In a ratchet pipe cutter this pawl keeps the blade from springing back while the hand relaxes. Datum: the pin it turns on, z = 0 in the blade's midplane.

The pin is 4.88 mm. The walls beside the pawl are at z = −2.65 and 4.35. The blade, 2.5 mm thick, turns about (−54.5, −10.5). Its teeth have radial flanks at 7° pitch, roots of 1.4 mm radius at 43.7 mm from that centre, and crests at about 46.4 mm. The held root lies near (−23, 21), and its load is 1.7 kN toward the pin.

A coil spring of 1 mm wire, 8.7 mm inside and 3.6 mm high, sits round the pin from z = 0.5 up. Its leg presses the pawl toward the teeth at about (−6.3, 7.5). For release, a face 4.4 to 7.4 mm out on the +x side, z −2.65 to 0.7, comes down from +y and must tip the pawl out. Quantity: 100,000 a year.

The shape has three levels and a small beak, which suits pressing from powder: all the steps are on one side and the outline needs no cutting. Sintered steel is then hardened for the tooth contact.

The pawl is a short strut from root to pin, bowed to pass over the crest beside the held root. Its neck, some 20 mm from the pin, is 3.95 mm deep and its middle lies about 2.6 mm off the line of the load, so it also bends: 1,700 / (4.6 × 3.95) + 1,700 × 2.6 / (4.6 × 3.95² / 6) = about 460 MPa on the side toward the blade. That calls for a nickel sintered steel hardened to a strength of some 900 MPa. At the beak it is 4.6 mm thick, so it covers the whole 2.5 mm tooth with room for side play. The beak's 1.1 mm radius seats in the 1.4 mm root and stays clear of the crest.

Round the pin a recess down to z = 0.4 makes room for the coil, and its wall takes the spring's leg. An 8 mm boss rises through the coil to z = 4.1. It gives 6.4 mm of length on the pin, which keeps the pawl square and the bearing pressure near 1,700 / (6.4 × 4.88) = 54 MPa. The boss wall is 1.5 mm, with a 0.5 mm fillet at its root. A short tail, 7 mm out, meets the release face.

CAD program (CadQuery, mm):

```python
"""Holding pawl."""

import cadquery as cq

PIN_HOLE = 5
HOLD_T = 4.6
HOLD = [(-23.5, 20.5, 1.1), (-22.1, 19.4, 0.6), (-17.7, 19.5, 5), (-11.8, 10, 30), (-5.6, -5.4, 5.4), (3.6, -5.4, 5), (5.2, -1.7, 0.6), (7, -1.7, 0.6),
        (7.1, 0.7, 0.6), (5.4, 0.7, 0.6), (3.6, 5.4, 4.5), (-4, 7, 8), (-11.2, 15.4, 8), (-13, 23.2, 4), (-19.3, 24.2, 2)]  # its beak clears the crest
RECESS, RECESS_Z = [(-12, 0.5, 0), (-6.7, 1.8, 0.6), (-7.6, 8.6, 0.8), (12, 12, 0), (12, -8, 0), (-12, -8, 0)], 0.4  # for its spring
BOSS_D, BOSS_Z, BOSS_ROOT_R = 8, 4.1, 0.5  # keeps it square on the pin, between the walls beside it


def plan(corners):
    """A sketch from its corners, each rounded by its own radius."""
    points = [c[:2] for c in corners]
    sketch = cq.Sketch().polygon(points + points[:1])
    for x, y, r in corners:
        if r > 0:
            sketch = sketch.vertices(cq.selectors.NearestToPointSelector((x, y, 0))).fillet(r).reset()
    return sketch


recess = cq.Workplane("XY", origin=(0, 0, RECESS_Z)).placeSketch(plan(RECESS)).extrude(HOLD_T)
boss = cq.Workplane("XY").circle(BOSS_D / 2).extrude(BOSS_Z)

pawl = (
    cq.Workplane("XY")
    .placeSketch(plan(HOLD))
    .extrude(HOLD_T / 2, both=True)
    .cut(recess)
    .union(boss)
    .edges(cq.selectors.NearestToPointSelector((0, 0, RECESS_Z)))
    .fillet(BOSS_ROOT_R)
    .faces(">Z")
    .workplane(origin=(0, 0, 0))
    .hole(PIN_HOLE)
)

result = pawl
```
